This part closes a greased gear room and joins it to an electric motor. Datum: its face toward the gears. Seen from the gears, angles run from the right-hand horizontal toward the floor.
- Gear case: rim 88 mm across with a gasket; two 3 mm dowels on a 78 mm circle at 22.5° and 202.5°; three M4 screws arriving from the front on a 65 mm circle at 53°, 173° and 293°, reaching 5.9 mm past the datum
- Motor shield: socket 72 mm across and 3.3 mm deep; four M4 screws pass through to it on an 80 mm circle, on the diagonals
- Layshaft: bush 7 mm outside, 6 mm long, 17.5 mm straight below the axis; up to 25 N across it at stall
- Motor pinion: 8.25 mm across, passes through the centre
- O-ring 44 × 2 mm against the socket's floor, to keep grease from the motor's screws
- Yearly need: 3,000

Everything here is round and concentric except the holes, so the plate is turned from a slice of 6061-T6 bar. That needs no casting die and leaves no pores for grease.

The rim is 3.5 mm thick. A pilot of 71.97 mm, 3 mm high, centres the motor and brings the plate to 6.5 mm at the three M4 threads. A recess 48 mm across leaves the O-ring 1.6 mm of room, so its 2 mm cord is squeezed by 0.4 mm. The plate is still 5.2 mm thick round the bush, and 25 N / (7 × 5.2) is under 1 MPa.

Layshaft alignment depends on the bush's place relative to the dowels, so these holes are reamed in one set-up. One dowel hole is drawn out by 0.6 mm along the radius to take up pitch error. The 10 mm centre hole clears the pinion by 0.9 mm all round.

The part in build123d (millimetres):

```python
"""Gear plate.  It closes the gear room and carries the layshaft's rear bush; its O-ring keeps grease from the holes of the motor's screws.
z = 0 is the face toward the gears, z runs toward the motor, and +y points to the floor."""

from math import cos, radians, sin
from build123d import *

EDGE = 0.3
PILOT_PLAY = 0.03
CLEARANCE = {2.5: 2.9, 3: 3.4, 4: 4.5}
SPIGOT_D = 65  # pitch circle of the three screws that hold the gear plate
NOTCH_ANGLES = (53, 173, 293)  # of the same three screws
CASE_D = 88
CASE_PCD = 80
CORNER_ANGLES = (45, 135, 225, 315)
DOWEL_D = 3
DOWEL_PCD = 78
DOWEL_ANGLES = (22.5, 202.5)
DOWEL_GRIP = DOWEL_PLAY = 0.02
DOWEL_SLOT = 0.6  # the plate's second dowel hole is drawn out by so much, and takes up the error in the dowels' pitch
PLATE_RIM = 3.5
PLATE_PILOT_D, PLATE_PILOT_H, PLATE_HOLE = 72, 3, 10
O_RING_BORE, O_RING_CORD, O_RING_SQUEEZE = 44, 2, 0.4
PLATE_T = PLATE_RIM + PLATE_PILOT_H
SHIELD_RECESS = PLATE_PILOT_H + EDGE
BUSH = (4, 7, 6)
MODULE = 0.5
PINION_TEETH = 14
FIRST_TEETH = 56
CENTRES = MODULE * (PINION_TEETH + FIRST_TEETH) / 2


def polar(radius, angle):
    return radius * cos(radians(angle)), radius * sin(radians(angle))


def circle_of(diameter, angles, z=0):
    """Points on a pitch circle."""
    return [(*polar(diameter / 2, angle), z) for angle in angles]


def outline(corners, plane=Plane.XZ):
    """A face through corners (x, y) or (x, y, radius); on Plane.XZ they are the radius and z of a round piece."""
    with BuildSketch() as sketch:
        Polygon(*[corner[:2] for corner in corners], align=None)
        for x, y, radius in (corner for corner in corners if len(corner) == 3):
            fillet(sketch.vertices().sort_by_distance((x, y, 0))[0], radius)
    return plane * sketch.sketch


def stepped(start, steps, edge=EDGE):
    """The outside of a shaft from z = start through steps (diameter, z of its end), each outer edge chamfered."""
    corners, z = [], start
    for k, (d, end) in enumerate(steps):
        before, after = steps[k - 1][0] if k else 0, steps[k + 1][0] if k + 1 < len(steps) else 0
        front, back = (min(edge, (d - other) / 2) for other in (before, after))
        corners += [(d / 2 - front, z), (d / 2, z + edge)] if front > 0 else [(d / 2, z)]
        corners += [(d / 2, end - edge), (d / 2 - back, end)] if back > 0 else [(d / 2, end)]
        z = end
    return [b for a, b in zip([None, *corners], corners) if not a or abs(a[0] - b[0]) + abs(a[1] - b[1]) > 1e-6]


def closed(side, bore=0, edge=EDGE):
    """Closes a turned outside on the axis, or on a chamfered bore."""
    (_, front), (_, back), r = side[0], side[-1], bore / 2
    return side + ([(r + edge, back), (r, back - edge), (r, front + edge), (r + edge, front)] if bore else [(0, back), (0, front)])


def drilled(steps, way=1, mouth=EDGE):
    """A hole from z = 0 through steps (diameter, depth), with a chamfered mouth and the drill's point."""
    r = steps[0][0] / 2
    corners, top = [(0, 0)] + [(r + mouth, 0)] * bool(mouth), mouth
    for d, depth in steps:
        corners += [(d / 2, top), (d / 2, depth)]
        top = depth
    corners.append((0, top + 0.3 * steps[-1][0]))
    with BuildPart() as hole:
        revolve(outline([(x, way * z) for x, z in corners]), Axis.Z)
    return hole.part


PLATE_SIDE = stepped(0, [(CASE_D, PLATE_RIM), (PLATE_PILOT_D - PILOT_PLAY, PLATE_T)])
O_RING_R, O_RING_ROOM = O_RING_BORE / 2 + O_RING_CORD, O_RING_CORD - O_RING_SQUEEZE
O_RING_SEAT = [(O_RING_R + EDGE, PLATE_T), (O_RING_R, PLATE_T - EDGE), (O_RING_R, PLATE_RIM + SHIELD_RECESS - O_RING_ROOM)]

with BuildPart() as plate:
    revolve(outline(closed(PLATE_SIDE)), Axis.Z)
    revolve(outline(closed(O_RING_SEAT)), Axis.Z, mode=Mode.SUBTRACT)
    Hole(PLATE_HOLE / 2)
    with Locations(*circle_of(CASE_PCD, CORNER_ANGLES)):
        Hole(CLEARANCE[4] / 2)
    for diameter, places in ((BUSH[1], [(0, CENTRES)]), (4, circle_of(SPIGOT_D, NOTCH_ANGLES)), (DOWEL_D + DOWEL_PLAY, circle_of(DOWEL_PCD, DOWEL_ANGLES))):
        with Locations(*places):
            add(drilled([(diameter, PLATE_T + 1)]), mode=Mode.SUBTRACT)
    with BuildSketch():
        with PolarLocations(DOWEL_PCD / 2, 1, DOWEL_ANGLES[1]):
            SlotCenterToCenter(DOWEL_SLOT, DOWEL_D + DOWEL_PLAY)
    extrude(amount=PLATE_RIM, mode=Mode.SUBTRACT)

result = plate.part
```
